- Keeps a quadcopter's battery plug from sliding when the pilot pushes a pack on with 50 N.
- The plug, of hard nylon, lies on a flat deck; its top is 8.2 mm above it. It is 15.6 mm wide, but a 2.5 mm bevel along one upper edge and a 1.2 mm radius along the other leave 11.9 mm of flat top.
- A metal wall bridges the plug. Its opening is 15.9 mm wide, with a flat roof 9.35 mm above the deck and 1.1 mm radii in the upper corners. The wall is 4.5 mm thick.
- This part sits between roof and plug and must press them apart when the wall is screwed down.
- Deck and wall are to see 200 N of push at most.
- Rain, grit, sun and a warm plug; it stays squeezed for years.
- 1,000 a year, with no money for a mould.

The gap is 9.35 - 8.2 = 1.15 mm. A hard shim would have to match it within hundredths; rubber takes up the tolerances. EPDM stands sun and rain, and a plain strip can be die cut from sheet without a mould.

I take 1.5 mm sheet of 70 Shore A. Screwed down, it loses 0.35 mm, or 23%. Over the plug's bevel 1.2 mm of the strip's width lies idle. On 11.8 x 4.5 = 53 mm² I estimate a push of about 145 N, under the 200 allowed. With a friction of 0.5 the rubber face alone then holds 72 N against 50; the deck adds some.

The strip is 13 mm wide because the flat of the roof is 15.9 - 2.2 = 13.7 mm; a wider one would climb the radii. It is as deep as the wall.

The weak spot is a thin sheet under a high roof. The push may drop to about 50 N. The rubber then holds only 25 N and the deck some 10, so the plug slides. As much error the other way, a thick sheet under a low roof, pushes with about 240 N, over the 200 allowed. So measure the gap on each lot of plugs and walls, and cut only from sheet that is 0.3 to 0.4 mm thicker; that pushes with about 125 to 165 N. A year's strips take less than 0.1 m², so the sheet can be picked by gauge. The first lot still gets a pull test.

The part in FreeCAD (millimetres):

```python
"""Plug liner."""

import FreeCAD as App
import Part
from FreeCAD import Vector

TAIL_T = 4.5
LINER_W = 13
LINER_T = 1.5

liner = Part.makeBox(LINER_W, TAIL_T, LINER_T, Vector(-LINER_W / 2, -TAIL_T / 2, 0))
corners = [e for e in liner.Edges if abs(e.CenterOfMass.z - LINER_T / 2) < 0.01]
liner = liner.makeFillet(0.5, corners)

result = liner
Part.show(result)
```
